Fixed axle of a motor wheel in an indoor robot. Distances run inward from the wheel's outer face.

- Outer bearing 6002 (bore 15): 5 to 14 mm, then a 1 mm shim ring.
- Aluminium motor hub, bore 17: 15.1 to 29 mm, driven by a 5 × 5 × 12 key centred at 22.
- Inner bearing 6003 (bore 17, inner ring 22.8 outside): 35 to 45 mm. It goes on by hand from the inner end.
- Shaft seal with a 17 mm lip: 45.5 to 52.5 mm.
- Wheel arm: grips from 68 to 98 mm, in a slot 16.2 mm wide between two flat faces 13 mm apart, above and below.
- Leads: three of 2.2 mm and one of 3.2 mm come from the motor between hub and inner bearing, from opposite sides, and must leave at the inner end.
- Load: 490 N up at 23 mm; motor torque 18 N m.
- 1,600 a year.

Everything sits on one line, so this is a turned part with its three seats ground together. C45 suits both the ground seats and the key.

The 15 mm seat ends at its step, at 15.1 mm, in a turned groove 0.5 mm wide and 0.2 mm deep, because grinding can't leave a sharp corner. Hub and inner bearing have chamfers that clear a small radius, but the shim ring has only 0.06 mm of play on its seat and would stand off the step: with a radius of 0.2 mm by 0.09 mm even when centred, nearly all of the 0.1 mm end play. The groove starts 0.6 mm past the outer bearing and leaves at least half the ring's width on the seat.

The hub's seat is 0.03 mm over 17 for a press fit. A 21 mm collar from 29 to 35 mm parts hub and bearing, and stays below the inner ring's 22.8. The inner bearing's seat is 16.99, to slide on by hand. Past the seal's track a cone drops to 16 mm, so bearing and lip pass clear of the edges of the flats.

An 8 mm bore from the inner end takes the leads. They enter by a 13 × 5 mm slot milled right through, phases from one side and encoder from the other.

At the flats, 490 N × 45 mm = 22 N m on 316 mm³ gives 70 MPa. The motor's 18 N m adds at most 49 MPa of shear, reckoned on a 13 mm tube with the 8 mm bore (370 mm³): together 110 MPa. The worst section is at the slot, which parts the axle into two halves. Taken wholly as a couple between their centres, 10.4 mm apart, 18 N m puts 1.74 kN on each; over half the slot's length, 6.5 mm, that is 11.3 N m on 130 mm³, or 87 MPa. The load adds 490 N × 19 mm = 9.3 N m on 260 mm³, or 36 MPa: together 123 MPa. At the key, 18 N m on 8.5 mm is 2.1 kN, about 115 MPa on the straight part of the keyway's side. All of these are modest for C45.

The part in FreeCAD (millimetres):

```python
"""Axle."""

from math import radians, tan

import FreeCAD as App
import Part
from FreeCAD import Vector

DRILL_POINT = 118
WHEEL_FACE = 203
LEAD_IN = 0.5
OUTER_BEARING = (15, 32, 9, 20.4)
OUTER_BEARING_Z = 5
INNER_BEARING_Z = 35
SHIM, END_PLAY = (15.06, 21, 1), 0.1  # DIN 988, picked to leave this play: each bearing is a positive stop one way
HUB_END = 29
AXLE_D, AXLE_COLLAR, AXLE_BORE, AXLE_BORE_Z, AXLE_FLATS, AXLE_PORT, AXLE_PORT_Z, AXLE_PRESS = 17, 21, 8, 30, 13, (13, 5), 35.5, 0.03
AXLE_SEAT = 16.99  # g5: the inner bearing's inner ring stands still under the load, and slides on by hand
AXLE_GROOVE = (0.5, 0.2)  # width and depth: the outer bearing's seat is ground out into it, so that the shim ring can meet the step
AXLE_TRACK, AXLE_CONE, AXLE_STUB = 55, 3, 16  # past the seal's track a cone steps down, so that bearing and lip pass clear of the flats
KEY = (5, 5, 12)
KEY_Z = 22
KEY_SEAT = 3
ROCKER_X = 117.5
ROCKER_W = 35
FLATS_Z = WHEEL_FACE - ROCKER_X - ROCKER_W / 2
CAP_W = 30
AXLE_END = FLATS_Z + CAP_W


def profile(*points):
    """A half section (r, z) to revolve about Z."""
    corners = [Vector(r, 0, z) for r, z in points]
    return Part.Face(Part.makePolygon(corners + corners[:1]))


def drilled(d, depth):
    """A blind hole down from z = 0, with the drill's point."""
    section = profile((0, 0), (d / 2, 0), (d / 2, -depth), (0, -depth - d / 2 / tan(radians(DRILL_POINT / 2))))
    return section.revolve(Vector(0, 0, 0), Vector(0, 0, 1), 360)


def slot(length, width, depth, y, z):
    """A slot along Z, centred on z, that runs from y along +Y."""
    r, h = width / 2, (length - width) / 2
    a, b = Vector(r, y, z - h), Vector(r, y, z + h)
    c, d = Vector(-r, y, z + h), Vector(-r, y, z - h)
    outline = Part.Wire([
        Part.LineSegment(a, b).toShape(),
        Part.Arc(b, Vector(0, y, z + length / 2), c).toShape(),
        Part.LineSegment(c, d).toShape(),
        Part.Arc(d, Vector(0, y, z - length / 2), a).toShape(),
    ])
    return Part.Face(outline).extrude(Vector(0, depth, 0))


C = LEAD_IN
OUTER_END = OUTER_BEARING_Z + OUTER_BEARING[2]
AXLE_START, AXLE_STEP = OUTER_BEARING_Z, OUTER_END + SHIM[2] + END_PLAY
AXLE_OUTLINE = [(OUTER_BEARING[0] / 2 - C, AXLE_START), (OUTER_BEARING[0] / 2, AXLE_START + C), (OUTER_BEARING[0] / 2, AXLE_STEP - AXLE_GROOVE[0]),
                (OUTER_BEARING[0] / 2 - AXLE_GROOVE[1], AXLE_STEP - AXLE_GROOVE[0]), (OUTER_BEARING[0] / 2 - AXLE_GROOVE[1], AXLE_STEP),
                (AXLE_D / 2 - 0.3, AXLE_STEP), ((AXLE_D + AXLE_PRESS) / 2, AXLE_STEP + 0.8), ((AXLE_D + AXLE_PRESS) / 2, HUB_END),
                (AXLE_COLLAR / 2, HUB_END), (AXLE_COLLAR / 2, INNER_BEARING_Z), (AXLE_SEAT / 2, INNER_BEARING_Z), (AXLE_SEAT / 2, AXLE_TRACK),
                (AXLE_STUB / 2, AXLE_TRACK + AXLE_CONE), (AXLE_STUB / 2, AXLE_END - 2), (AXLE_STUB / 2 - 0.8, AXLE_END)]

axle = profile((0, AXLE_START), *AXLE_OUTLINE, (0, AXLE_END)).revolve(Vector(0, 0, 0), Vector(0, 0, 1), 360)
# the leads run out through this bore
axle = axle.cut(drilled(AXLE_BORE, AXLE_END - AXLE_BORE_Z).translated(Vector(0, 0, AXLE_END)))
for y in (-AXLE_FLATS / 2 - AXLE_D, AXLE_FLATS / 2):
    axle = axle.cut(Part.makeBox(AXLE_D, AXLE_D, AXLE_END - FLATS_Z, Vector(-AXLE_D / 2, y, FLATS_Z)))
# and come in through this slot
axle = axle.cut(slot(AXLE_PORT[0], AXLE_PORT[1], 2 * AXLE_COLLAR, -AXLE_COLLAR, AXLE_PORT_Z))
axle = axle.cut(slot(KEY[2], KEY[0], KEY[1], AXLE_D / 2 - KEY_SEAT, KEY_Z))

result = axle.removeSplitter()
Part.show(result)
```
